- A two-wire lead, 2.2 mm thick over its sleeve, runs from a charging coil on the back of a prosthetic shin, through the hollow shin, to the electronics in a sealed box on its front. This part seals the hole it passes through.
- The hole is 6 mm across, drilled in cast aluminium about 9 mm thick.
- The lead is in place before the part is fitted, with the coil on one end and a plug on the other. Neither goes through a small hole.
- It is pushed in from inside the shin, where there is little room for tools.
- Rain and mud outside, and water runs down inside the shin too; the lead isn't pulled in use.
- One in each leg, 2,000 a year.

With something fixed to both ends of the lead, the plug must wrap round it from the side. I mould a small silicone cylinder with a 2.2 mm hole and a 0.3 mm slit from the hole to the outside. The lead is pressed in through the slit.

The outside is 6.7 mm at one end and tapers by 1° to just under 6.6 mm at the other. In the 6 mm hole it is squeezed by about 0.3 mm all round, which holds it without glue and presses the slit shut. The taper also lets it leave a plain two-part mould.

It is 4 mm long, a little under half the wall's thickness. That is enough to grip and still short enough to push home with a finger. It has no flange, so nothing stands out inside the shin.

CAD program (build123d, mm):

```python
"""Coil grommet."""

import math
from build123d import *

COIL_LEAD_HOLE = 6
COIL_GROMMET_Z = (-8, -4)
GROMMET_SLIT, GROMMET_SQUEEZE = 0.3, 0.35
LEAD_D = {"J2": 1.7, "J3": 2.1, "J4": 1.9, "J5": 2.2, "J6": 2.1}


def slope(degrees):
    return math.tan(math.radians(degrees))


def peg(at, along, d, length, taper=0):
    """A cylinder, or a cone that narrows by the taper, from at along that way."""
    place = Plane(origin=at, z_dir=along)
    return Solid.make_cone(d / 2, d / 2 - length * slope(taper), length, place) if taper else Solid.make_cylinder(d / 2, length, place)


with BuildPart() as plug:
    add(peg((0, 0, COIL_GROMMET_Z[0]), (0, 0, 1), COIL_LEAD_HOLE + 2 * GROMMET_SQUEEZE, COIL_GROMMET_Z[1] - COIL_GROMMET_Z[0], 1))
    with BuildSketch():
        Circle(LEAD_D["J5"] / 2)
        Rectangle(GROMMET_SLIT, COIL_LEAD_HOLE, align=(Align.CENTER, Align.MIN))
    extrude(amount=COIL_GROMMET_Z[0], mode=Mode.SUBTRACT)

result = plug.part
```
